The front of a 2.0 kg camera drone needs a removable nose that shields a hanging camera and also serves as the front landing gear; 1,500 are needed a year, for outdoor use in full sun. Measured aft from a plane 2 mm ahead of the nose's tip (y), up from the ground (z) and from the centre plane (x), it meets the foam pod on a plane that leans back 14°, with its top at y 113, z 134. The pod is about 90 mm wide there, and has an 8 mm long shoulder set 1.7 mm inside its outer line. Two tabs on the pod offer holes for 2.2 mm tapping screws at x ±44.8, y 97, z 95. Behind each hole the shoulder is notched from z 91 to 99, in to x ±37, which leaves room for a screw rib. The camera's axes cross at y 48, z 61; it pans 30° each way and must see ahead and straight down. A hard landing puts 12 N on each front foot, at about y 80.

ASA stands up to sunlight, and injection moulding puts shell, feet and screw seats in one piece. The skin is 1.5 mm thick, so it slides over the pod's shoulder with 0.2 mm to spare.

Everything ahead of y 68 and below about z 72 is cut away, which frees the camera's view ahead and down. That cut weakens the wall on which the feet stand, so a flange 1.8 mm thick runs round its edge, up to z 58.

The feet end in flat heels at y 87. They are widest there, about 4.3 mm at the top and 3 mm at the sole, and narrow toward the front, so that the mould can draw forward. The soles' front and side edges are rounded; the edge at the heel stays sharp.

At each tab there is a flat seat with a rib behind it, which gives the screw's 1.8 mm pilot hole enough depth. A blister on top opens to the rear.

CAD program (CadQuery, mm):

```python
"""Nose cowl."""

import math
import cadquery as cq

WALL = 1.5
POD = [(2, 5, 72, 88, 2.4), (4, 12.5, 65, 93, 2.5), (9, 18.5, 58, 97, 2.6), (20, 25, 50, 102, 2.6), (40, 32.5, 38, 111, 2.6),
       (65, 39.5, 28, 120, 2.6), (95, 44.5, 21, 127, 2.7), (130, 47, 17, 131.5, 2.7), (180, 47, 15.5, 133, 2.8),
       (230, 46.5, 17, 133.5, 2.8), (280, 43.5, 23, 133, 2.8), (330, 36, 37, 130, 2.6), (372, 24.5, 58, 124, 2.4),
       (396, 12.5, 80, 115, 2.2), (405, 3, 94, 104, 2)]
COWL_TOP = (113, 134)
COWL_LEAN = 14
CHIN_Y, CHIN_Z = 68, 73
SCOOP = [(84, 7, 112, 123, 3), (95, 11, 112, 129.5, 3), (107, 13, 112, 133, 3), (118, 14, 112, 134.5, 3)]
CHIN_LIP, CHIN_LIP_T, CHIN_LIP_Z = 7, 1.8, 58  # a flange stiffens the wall that the feet stand on
FOOT_Y, SOLE_R = 87, 0.8  # of the heels; the soles' front and side edges are rounded
FOOT = [(44, 29, 2.2, 69.5), (24, 30.6, 2.2, 69.5), (0, 32.5, 1.6, 78)]
COWL_TAB_X, COWL_TAB_Y, COWL_TAB_Z, COWL_TAB_TURN = 44.8, 97, 95, 1.5
COWL_TAB_W = 14
PILOT_D = 1.8


def station(y):
    """Sketch plane of x and z, facing -y."""
    return cq.Plane((0, y, 0), (1, 0, 0), (0, -1, 0))


def offset(plane, d):
    return cq.Plane(plane.origin + plane.zDir * d, plane.xDir, plane.zDir)


def panel(plane, u0, u1, v0, v1):
    corners = [(u0, v0), (u1, v0), (u1, v1), (u0, v1)]
    return cq.Wire.makePolygon([plane.toWorldCoords(p) for p in corners], close=True)


def loft(wires, ruled=False):
    return cq.Workplane(obj=cq.Solid.makeLoft(wires, ruled))


def polar(radius, angle):
    return radius * math.cos(math.radians(angle)), radius * math.sin(math.radians(angle))


def even(rows, count):
    """Rows at even steps, on curves that pass through the given ones and never overshoot them."""
    steps = [math.hypot(b[0] - a[0], max(abs(v - u) for u, v in zip(a[1:], b[1:]))) for a, b in zip(rows, rows[1:])]
    rates = [[(v - u) / h for u, v in zip(a, b)] for a, b, h in zip(rows, rows[1:], steps)]
    slopes = [rates[0], *([2 * p * q / (p + q) if p * q > 0 else 0 for p, q in zip(a, b)] for a, b in zip(rates, rates[1:])), rates[-1]]
    out = []
    for i in range(count):
        s, k = i * sum(steps) / (count - 1), 0
        while k < len(steps) - 1 and s > steps[k]:
            s, k = s - steps[k], k + 1
        t, h = s / steps[k], steps[k]
        out.append([(1 + 2 * t) * (1 - t) ** 2 * a + t * (1 - t) ** 2 * h * p + t * t * (3 - 2 * t) * b + t * t * (t - 1) * h * q
                    for a, b, p, q in zip(rows[k], rows[k + 1], slopes[k], slopes[k + 1])])
    return out


def oval(plane, half, low, high, n):
    """A section that is widest at mid; n is 2 for an ellipse, and more for a fuller shape."""
    mid, points = (low + high) / 2, []
    for k in range(24):
        c, s = polar(1, 270 + 15 * k + 7.5)
        r = (abs(c) ** n + abs(s) ** n) ** (-1 / n)
        points.append(plane.toWorldCoords((-half * r * c, mid + (high - mid) * r * s)))
    return cq.Wire.assembleEdges([cq.Edge.makeSpline(points, periodic=True, parameters=list(range(25)))])


def hull(rows, wall=0, count=24, open_ends=(False, False)):
    """A smooth body through rows of place, half width, low, high and fullness; with wall, the room inside it."""
    rows, inner = even(rows, count), []
    for k, row in enumerate(rows):
        a, b = rows[max(k - 1, 0)], rows[min(k + 1, count - 1)]
        slopes = [way * (b[i] - a[i]) / (b[0] - a[0]) for i, way in ((1, 1), (2, -1), (3, 1))]
        steepest = max(slopes, key=abs)
        shift = wall * steepest / math.hypot(1, steepest)
        if k in (0, count - 1):
            shift = wall * (1 if k == 0 else -1) * (-0.3 if open_ends[k > 0] else 1)
        less = [wall * math.hypot(1, s) - s * shift for s in slopes]
        inner.append((row[0] + shift, row[1] - less[0], row[2] + less[1], row[3] - less[2], row[4]))
    return loft([oval(station(at), *sizes) for at, *sizes in inner])


def pod_body(wall=0):
    return hull(POD, wall, count=40)


COWL_PLANE = cq.Plane((0, *COWL_TOP), (1, 0, 0), (0, *polar(1, -COWL_LEAN)))
COWL_TAB_FRAME = cq.Plane((COWL_TAB_X, COWL_TAB_Y, COWL_TAB_Z), (*polar(1, 90 - COWL_TAB_TURN), 0), (*polar(1, -COWL_TAB_TURN), 0))
COWL_RIM = offset(COWL_PLANE, -0.1)


def on_rim(y):
    """y and z of the cowl's leaning rim."""
    return y, COWL_RIM.origin.z + (y - COWL_RIM.origin.y) / math.tan(math.radians(COWL_LEAN))


beyond_rim = cq.Workplane(COWL_RIM).rect(1000, 1000).extrude(1000)
mid_wall = pod_body(WALL / 2)

chin_opening = (
    cq.Workplane("YZ", origin=(-60, 0, 0))
    .polyline([(-30, 0), (CHIN_Y, 0), (CHIN_Y, CHIN_Z - 1.5), (-30, CHIN_Z + 2.5)]).close()
    .extrude(120)
    .edges("|X").fillet(10)
)

# thickest at its heel, so that it draws forward; above the heel it runs out in the rim
back = FOOT_Y + 4
foot_side = (
    cq.Workplane("YZ", origin=(-60, 0, 0))
    .polyline([(FOOT_Y, 0), on_rim(FOOT_Y), on_rim(back), (60, 50), (60, 0.45)]).close()
    .extrude(120)
)
foot = (
    loft([cq.Wire.makePolygon([cq.Vector(x - half + 0.35, front, z), cq.Vector(x + half - 0.35, front, z),
                               cq.Vector(x + half, back, z), cq.Vector(x - half, back, z)], close=True)
          for z, x, half, front in FOOT], ruled=True)
    .intersect(foot_side)
    .faces("<Z").edges("not >Y").fillet(SOLE_R)
)

_, half, low, high, fullness = POD[5]
lip_hole = cq.Solid.extrudeLinear(
    oval(station(CHIN_Y - 1), half - CHIN_LIP, low + CHIN_LIP, high, fullness), [], cq.Vector(0, 5, 0))
lip = (
    cq.Workplane("XY")
    .box(100, CHIN_LIP_T, CHIN_LIP_Z - 20, centered=(True, False, False))
    .translate((0, CHIN_Y, 20))
    .cut(cq.Workplane(obj=lip_hole))
    .intersect(mid_wall)
)

# seat of the tab, and a rib behind it for the screw
pad = loft([panel(offset(COWL_TAB_FRAME, d), u, 14, -v, v)
            for d, u, v in ((0, -7, COWL_TAB_W / 2), (-8, -18, COWL_TAB_W / 2 + 2))], ruled=True)
rib = (
    loft([panel(station(y), 39.8 + (y - COWL_TAB_Y) * 0.03, 43, COWL_TAB_Z - v, COWL_TAB_Z + v)
          for y, v in ((76, 2.7), (112, 2.2))], ruled=True)
    .intersect(mid_wall)
    .cut(beyond_rim)
)

pilots = (
    cq.Workplane(offset(COWL_TAB_FRAME, 1))
    .circle(PILOT_D / 2)
    .extrude(-8)
    .mirror("YZ", union=True)
)

cowl = (
    pod_body()
    .union(hull(SCOOP, count=6))
    .union(pad)
    .union(pad.mirror("YZ"))
    .cut(beyond_rim)
    .union(foot)
    .union(foot.mirror("YZ"))
    .cut(pod_body(WALL))
    .cut(hull(SCOOP, WALL, count=6, open_ends=(False, True)))
    .union(rib)
    .union(rib.mirror("YZ"))
    .union(lip)
    .cut(chin_opening)
    .cut(pilots)
)

result = cowl
```
